The camera of a survey boat is also the lid of its battery bay, and this part stiffens the 3.5 mm plastic deck round the opening and receives the lid's four M4 screws, which are turned by hand at every battery change. The opening is 150 mm across and must stay clear for packs of 84 by 120 mm, the screws stand on a 170 mm circle at 45 degrees to the boat's axis, and the deck's underside is flat within 200 mm. The part is bonded there with elastic MS polymer, in an unbroken bed round each screw's hole, which holds it when the screws are out and keeps water from creeping between deck and part. The lid's gasket pushes back with about 300 N, no water may pass the threads into the bay, and 150 boats a year take one each.

The screws come out often, so the threads must be metal, and they must be closed below, or water follows them into the bay. Closed self-clinching nuts do both, and they need a sheet to sit in. The ring is that sheet: 3 mm aluminium 5052, laser-cut, with four holes of 5.4.

The bore equals the deck's opening, 150, so a pack meets no step. The outside is 186, which leaves 7.3 mm of metal inside each nut's hole and 5.3 outside it.

The gasket's 300 N comes to 75 N a screw; the ring carries it round between them, where bare plastic would bow and open the seal.

The blank is tumbled before the nut holes are drilled, because the nuts grip best in square edges.

The model, in build123d:

```python
"""Camera ring."""

import math
from build123d import *

SHEET = 3
CAMERA_HOLE = 150
CAMERA_D = 186
CAMERA_PCD = 170
CLOSED_NUT_HOLE = 5.4


def ring_of(count, radius, start=0):
    return [(radius * math.cos(a), radius * math.sin(a)) for a in (math.radians(start + 360 * k / count) for k in range(count))]


def circles(plane, places, d):
    with BuildSketch(plane) as pattern, Locations(*places):
        Circle(d / 2)
    return pattern.sketch


CAMERA_SCREWS = ring_of(4, CAMERA_PCD / 2, 45)


def disc(d):
    return circles(Plane.XY, [(0, 0)], d)


CENTRE = [(0, 0)]
shape = disc(CAMERA_D)
thickness = SHEET
holes = [(CENTRE, CAMERA_HOLE), (CAMERA_SCREWS, CLOSED_NUT_HOLE)]

with BuildPart() as plate:
    with BuildSketch():
        add(shape)
        for places, d in holes:
            with Locations(*places):
                Circle(d / 2, mode=Mode.SUBTRACT)
    extrude(amount=thickness, dir=(0, 0, 1))

result = plate.part
```
